- Covers the soldered underside of a small robot car's lower deck, and stops the car from tipping over backward.
- Datum: centre of the deck's underside, x to the tail, z up; floor at z = -22.2.
- Deck: radius 42.5 mm, cut away for the wheels beyond |y| = 29.5 from x = -11.3 to 27.2. Parts on it hang down 1.6 mm.
- Deck holes: 3.2 mm at (-17.5, ±33.5) and (23.5, ±17), reached from above; 1.6 mm for location at (-11, ±13).
- Keep open: caster and line sensors, ahead of x = -26 within |y| = 17; motors and plugs, x = -8 to 20 beyond |y| = 3.
- Axle at x = 9, z = -5.2; wheel radius 17. The laden car balances at 23° nose-up, so catch it before 20°. Keep 5 mm off the floor when level.
- A press on the car's tail brings 55 N to the point that touches down.
- 3,000 a year.

One moulded ABS part can do both jobs: a shallow tray with a hollow skid standing on its floor. The tray is 3.6 mm deep with a 1.3 mm wall, which leaves 0.7 mm under the tallest parts. Its rim bears on the deck, so the mould can part there, and the walls have 1° of draft.

The skid stands at x = 35.5 and ends 7 mm above the floor. With the axle 26.5 mm ahead of it, it touches at about 16°. Its root is 10 mm across; 55 N in shear round that root through the 1.3 mm floor is 1.3 MPa. Bending of the floor is still to be tested.

The nose is cut off and each side has a bay, so a narrow spine joins front and rear. Ribs 0.9 mm thick along the spine and across the nose, with two posts, hold the floor off the deck. The posts end in 1.5 mm locating pegs. Four bosses take 2.6 mm thread-forming screws; they are 5 mm long, deeper than the tray, to give the thread enough length.

The part in CadQuery (millimetres):

```python
"""Belly guard."""

import math
import cadquery as cq

WHEEL_R = 17
AXLE_X = 9
MOTOR_H = 10
TAPE_T = 0.2  # keeps each motor's metal off the tracks of the lower deck
LOWER_Z = WHEEL_R + MOTOR_H / 2 + TAPE_T
DECK_R = 42.5
NOTCH_FRONT = -11.3
NOTCH_Y = 29.5
NOTCH_R, HORN_R = 0.8, 2.5
GUARD_BOLTS = [(x, side * y) for x, y in ((-17.5, 33.5), (23.5, 17)) for side in (-1, 1)]
GUARD_DEEP, GUARD_EDGE_R = 3.6, 1.5
GUARD_WALL, GUARD_RIB = 1.3, 0.9
GUARD_NOSE_X, GUARD_NOSE_HALF = -24.5, 17.5
GUARD_SPINE, GUARD_BAY_X = 4.8, -8.5  # the bays for motors and plugs, and the spine between them
GUARD_BOSS_R, GUARD_BOSS_H, GUARD_PILOT = 2.6, 5, 2.15
GUARD_PEGS, GUARD_POST_R = [(-11, -13), (-11, 13)], 1.3
SKID_X, SKID_CLEAR = 35.5, 7  # the tail skid meets the floor at 16 degrees; with 50 g of bricks the car balances at 23
SKID_ROOT_R, SKID_TIP_R = 5, 3.4
DRAFT, ROOT_R = 1, 0.5
SLOPE = math.tan(math.radians(DRAFT))
PEG_D = 1.5
PEG_H = 1.3
LEAD_IN = 0.3
CLAMP_BOLT_X = 8.5
CLAMP_BOSS_R = 2.3
DECK_PLUG_X = 21.3


def cones(places, bottom_r, top_r, height, top_z=0):
    """Upright cones with their tops at top_z."""
    cone = cq.Solid.makeCone(bottom_r, top_r, height, cq.Vector(0, 0, top_z - height))
    return cq.Workplane("XY").pushPoints(places).eachpoint(lambda loc: cone.moved(loc))


def pegs(places):
    """Locating pegs with a lead-in, standing on the face at z = 0."""
    return (
        cq.Workplane("XY")
        .pushPoints(places)
        .circle(PEG_D / 2)
        .extrude(PEG_H)
        .faces(">Z")
        .edges()
        .chamfer(LEAD_IN)
    )


def guard_plan(inset=0):
    radius = DECK_R - inset
    notches = [(NOTCH_FRONT - inset + DECK_R, side * (NOTCH_Y - inset + DECK_R / 2)) for side in (-1, 1)]
    return (
        cq.Sketch()
        .circle(radius)
        .push(notches)
        .rect(2 * DECK_R, DECK_R, mode="s")
        .reset()
        .vertices()
        .filter(lambda v: math.hypot(v.X, v.Y) < radius - 1)
        .fillet(NOTCH_R + inset)
        .reset()
        .vertices()
        .filter(lambda v: math.hypot(v.X, v.Y) > radius - 0.01 and abs(v.Y) > 1)
        .fillet(HORN_R - inset)
        .reset()
    )


def guard_tray(inset, edge_r):
    """The tray with its tail skid, solid; z = 0 is the underside of the deck."""
    floor, tip = inset - GUARD_DEEP, inset + SKID_CLEAR - LOWER_Z
    profile = (
        cq.Sketch()
        .polygon([(0, tip), (SKID_TIP_R - inset, tip), (SKID_ROOT_R - inset, floor), (0, floor), (0, tip)])
        .vertices("<Y and (not <X)")
        .fillet(SKID_TIP_R - inset - 0.5)
        .reset()
    )
    skid = cq.Workplane("XZ", origin=(SKID_X, 0, 0)).placeSketch(profile).revolve(360, (0, 0, 0), (0, 1, 0))
    return (
        cq.Workplane("XY")
        .placeSketch(guard_plan(inset))
        .extrude(floor, taper=DRAFT)
        .faces("<Z")
        .edges()
        .fillet(edge_r)
        .union(skid)
        .edges(cq.selectors.NearestToPointSelector((SKID_X, 0, floor)))
        .fillet(ROOT_R)
    )


# The nose is cut back round the caster and the line sensors, and each side has a bay for its motor and plug.
bay_rear = AXLE_X + CLAMP_BOLT_X + CLAMP_BOSS_R + 0.5
nose = (
    cq.Sketch()
    .push([(GUARD_NOSE_X - DECK_R / 2, 0)])
    .rect(DECK_R, 2 * GUARD_NOSE_HALF)
    .reset()
    .vertices()
    .fillet(2)
    .reset()
)
bays = (
    cq.Sketch()
    .push([((GUARD_BAY_X + bay_rear) / 2, side * (GUARD_SPINE + DECK_R) / 2) for side in (-1, 1)])
    .rect(bay_rear - GUARD_BAY_X, DECK_R)
    .reset()
    .vertices()
    .fillet(1.5)
    .reset()
)

floor = GUARD_WALL - GUARD_DEEP
guard = (
    guard_tray(0, GUARD_EDGE_R)
    .cut(guard_tray(GUARD_WALL, ROOT_R))
    .cut(cq.Workplane("XY").placeSketch(nose).extrude(-GUARD_DEEP, taper=-DRAFT))
    .cut(cq.Workplane("XY").placeSketch(bays).extrude(-GUARD_DEEP, taper=-DRAFT))
    .union(cones(GUARD_BOLTS, GUARD_BOSS_R + SLOPE * GUARD_DEEP, GUARD_BOSS_R, GUARD_DEEP))
    .union(cones(GUARD_BOLTS, GUARD_BOSS_R - 0.6, GUARD_BOSS_R, GUARD_BOSS_H - GUARD_DEEP, -GUARD_DEEP))
)

# ribs across the nose and along the spine, and two posts, keep the floor off the deck's parts
spine_length = DECK_PLUG_X - GUARD_BAY_X - 2
ribs = (
    cq.Workplane("XY", origin=(0, 0, floor))
    .pushPoints([(GUARD_NOSE_X + 0.3 + GUARD_RIB / 2, 0)])
    .rect(GUARD_RIB, GUARD_NOSE_HALF)
    .pushPoints([(GUARD_BAY_X + spine_length / 2, 0)])
    .rect(spine_length, GUARD_RIB)
    .pushPoints(GUARD_PEGS)
    .circle(GUARD_POST_R)
    .extrude(-floor, taper=DRAFT)
)
guard = (
    guard.union(ribs)
    .edges("%CIRCLE")
    .filter(lambda e: abs(e.Center().z - floor) < 0.01 and e.IsClosed() and e.radius() < GUARD_BOSS_R + ROOT_R)
    .fillet(ROOT_R / 2)
)

# holes for thread-forming screws, with a lead-in
pilots = cq.Workplane("XY").pushPoints(GUARD_BOLTS).circle(GUARD_PILOT / 2).extrude(-GUARD_BOSS_H, taper=0.6)
result = (
    guard.union(pegs(GUARD_PEGS))
    .cut(pilots)
    .cut(cones(GUARD_BOLTS, GUARD_PILOT / 2 - LEAD_IN / 2, GUARD_PILOT / 2 + LEAD_IN, 3 * LEAD_IN))
)
```
